Design the weight that turns with a scroll compressor's crankshaft and balances its orbiting parts. Heights are from the top of the shaft's flange; the crank pin lies toward +x.

- Unbalance: 11.0 to 11.2 kg mm toward −x, centred 20 to 22 mm up.
- Seat: a shaft collar of 48.04 mm, from 0 to 20 mm. A 6 mm wide key at +y stands 2.5 mm out of it.
- Housing: a fixed bore of 89 mm all round.
- Above 38 mm, sliding keys come within 44 mm of the axis. The ring that carries them starts at 43 mm.
- The orbiting scroll's hub, 46 mm across, rides on the pin 5 mm off the axis. It sweeps a 56 mm circle, down to 22 mm.
- Speed: 3,500 rpm, in oil mist up to 110 °C.
- 1,200 a year.

Room is short, so I put mass as far out as the neighbours allow. An 86 mm outside leaves 1.5 mm to the housing and 1 mm to the sliding keys.

The lower 20 mm is a hub with a half disc on the −x side. Above it only a half rim goes on, to 41 mm. Its 59 mm bore lies 1.5 mm outside the circle that the hub sweeps. The hub stays on the pin's side as both turn, so the least real gap is at the rim's ends: √(29.5² + 5²) − 23 = 6.9 mm. Together they give 7.85e-6 × 2/3 × [20 × (43³ − 31³) + 21 × (43³ − 29.5³)] = 11.1 kg mm. Grey iron at 7.2 g/cm³ would give only 10.2 in this shape. A 51 mm rim bore would bring it to 11.1 and still clear the hub by 3 mm, but iron is brittle for a shrunk band with a keyway, so I use S235.

On the light side a 62 mm band, 7 mm thick, closes the hub round the collar. The 48 mm bore is shrunk on with 0.04 mm of interference. The key sets the angle, and its way is 0.3 mm deeper than the key, so it can't push the hub off centre.

The piece is turned as a cup, its light side is milled away, and the keyway is broached.

The model, in build123d:

```python
"""Balance weight. Keyed and shrunk on the shaft's collar, opposite the pin: 11.1 kg mm against 9.3 of the orbiting parts and 1.7 of the trim weight."""

from types import SimpleNamespace as Sizes
from build123d import *

X, Y, Z = Vector(1, 0, 0), Vector(0, 1, 0), Vector(0, 0, 1)
CUT = Mode.SUBTRACT
LEAD = 0.5  # lead-in of bores and spigots
SHAFT = Sizes(low=55, foot=25, foot_top=108, seat=32, journal=35, shoulder=291, main=40, flange=52, flange_top=326, collar=48, collar_top=346, pin=21.5, pin_flats=20, top=376, oil_way=6, gallery=9.8, gallery_top=280, feed=3, flat=0.5, flat_long=20, end_play=0.3)
KEY = Sizes(wide=6, seat=5.98, long=14, sunk=3.5, play=0.3, corner=0.5)  # DIN 6885 A, tight in the shaft
WEIGHT = Sizes(d=86, hub=62, rim=59, rim_top=367, corner=6.5)


def on(point, axis=Z, across=None):
    """The place whose z runs along the axis, and whose x runs across."""
    axis = Vector(axis)
    return Plane(origin=Vector(point), z_dir=axis, x_dir=across or (Y if abs(axis.X) > 0.9 else X)).location


def block(x0, x1, y0, y1, z0, z1, mode=Mode.ADD):
    with Locations(((x0 + x1) / 2, (y0 + y1) / 2, (z0 + z1) / 2)):
        Box(abs(x1 - x0), abs(y1 - y0), abs(z1 - z0), mode=mode)


def rod(d, z0, z1, at=((0, 0),), mode=Mode.ADD):
    """Round steps along z."""
    with Locations(*[(x, y, (z0 + z1) / 2) for x, y, *_ in at]):
        Cylinder(d / 2, abs(z1 - z0), mode=mode)


def bore(d, z0, z1, at=((0, 0),)):
    rod(d, z0, z1, at, CUT)


def lead_in(d, points, way, size=LEAD):
    """Chamfers the mouths of holes."""
    with Locations(*[on(p, way) for p in points]):
        Cone(d / 2 + size, d / 2, size, align=(Align.CENTER, Align.CENTER, Align.MIN), mode=CUT)


def weight_outline():
    with BuildSketch() as section:
        Circle(WEIGHT.d / 2)
        Rectangle(WEIGHT.d, WEIGHT.d + 2, align=(Align.MIN, Align.CENTER), mode=CUT)
        Circle(WEIGHT.hub / 2)
        fillet([v for v in section.vertices() if abs(abs(v.Y) - WEIGHT.hub / 2) < 0.01], WEIGHT.corner)
    return section.sketch


hub, top = SHAFT.collar_top - SHAFT.flange_top, WEIGHT.rim_top - SHAFT.flange_top
with BuildPart() as part:
    extrude(weight_outline(), amount=top)
    block(0, WEIGHT.d, -WEIGHT.d, WEIGHT.d, hub, top, CUT)
    bore(WEIGHT.rim, hub, top)
    bore(SHAFT.collar, 0, hub)
    lead_in(SHAFT.collar, [Z * 0], Z)
    block(-KEY.wide / 2, KEY.wide / 2, 0, SHAFT.collar / 2 + KEY.wide - KEY.sunk + KEY.play, 0, hub, CUT)

result = part.part
```
